The upper end of a helicopter's rotor mast needs a bearing support between two side frames.

Datum: the mast's axis, and the upper face of its bearing.

- Bearing: 15 x 28 x 7 mm. A collar on the mast stands on its inner ring; the collar's 24 mm body turns 1 mm above the datum face.
- Frames: inner faces 30 mm to each side of the axis, with screw holes for M3 at 10 mm fore and aft of it, 4.5 mm below the datum face.
- Loads: about 90 N sideways, from a tilted rotor pulling with twice the aircraft's weight 136 mm higher up; about 40 N down, from the rotor's own weight in a hard landing.
- Room: a servo's case begins 13 mm below the datum face.
- Speed 1,450 rpm, outdoors, 0 to 40 °C.
- Quantity: 24 a year.

The bearing must sit square and stay put under a side load that changes direction with every manoeuvre, so it is pressed into a bored seat in solid metal. The block is milled from 7075.

It is 9 mm high, which keeps it 4 mm off the servo. The seat is 7 mm deep and opens upward, and the 2 mm floor left under the outer ring takes the rotor's weight.

A bar 28 mm wide spans the 60 mm between the frames. The bearing is also 28 mm, so a plain bar would leave no wall fore and aft of it. A 36 mm round boss adds 4 mm there. The 25 mm hole in the floor clears the inner ring and the mast.

Each end of the bar has two M3 threads, 20 mm apart and 7.5 mm deep. Two screws a side also stop the block from tipping about a single screw.

The part in CadQuery (millimetres):

```python
"""Top block. The mast's axis is the z axis, z up, and x runs fore and aft; z = 0 is the block's underside, and the brief's datum face lies at z = 9."""

import math
import cadquery as cq

PITCH = {2: 0.4, 2.5: 0.45, 3: 0.5, 4: 0.7, 5: 0.8, 6: 1}  # ISO metric coarse
LEAD_IN = 0.3


def tapped(at, m, depth):
    """A blind thread at its major diameter, with the tap drill's run-out and point below it."""
    core = m - PITCH[m]
    end = depth + 3 * PITCH[m]
    profile = [(0, 0), (m / 2, 0), (m / 2, depth), (core / 2, depth), (core / 2, end), (0, end + 0.3 * core)]
    return cq.Workplane("XY", origin=at).polyline(profile).close().revolve(360, (0, 0), (0, 1))


FRAME_Y = 30
BEARINGS = {"6902": (15, 28, 7)}
SEAT_FIT = 0.02
BLOCK_T = 9
TOP_SCREW_X = 10
SIDE_THREAD = 7.5

half_width = TOP_SCREW_X + 4
boss_r = 18
corner_y = math.sqrt(boss_r**2 - half_width**2)

top = (
    cq.Workplane("XY")
    .moveTo(half_width, -FRAME_Y)
    .lineTo(half_width, -corner_y)
    .threePointArc((boss_r, 0), (half_width, corner_y))
    .lineTo(half_width, FRAME_Y)
    .lineTo(-half_width, FRAME_Y)
    .lineTo(-half_width, corner_y)
    .threePointArc((-boss_r, 0), (-half_width, -corner_y))
    .lineTo(-half_width, -FRAME_Y)
    .close()
    .extrude(BLOCK_T)
)

# The inside corners get the radius that a cutter leaves.
top = (
    top.edges("|Z")
    .edges(cq.selectors.BoxSelector((-half_width - 1, -corner_y - 1, 0), (half_width + 1, corner_y + 1, BLOCK_T)))
    .fillet(3.5)
)

# A bearing seat with a lead-in
bore, d, width = BEARINGS["6902"]
top = (
    top.faces(">Z")
    .workplane(origin=(0, 0, BLOCK_T))
    .cboreHole(d - 3, d - SEAT_FIT, width)
    .faces(">Z")
    .edges("%CIRCLE")
    .edges(cq.selectors.RadiusNthSelector(1))
    .chamfer(LEAD_IN)
)

for x in (-TOP_SCREW_X, TOP_SCREW_X):
    thread = tapped((x, -FRAME_Y, BLOCK_T / 2), 3, SIDE_THREAD)
    top = top.cut(thread).cut(thread.mirror("XZ"))

result = top
```
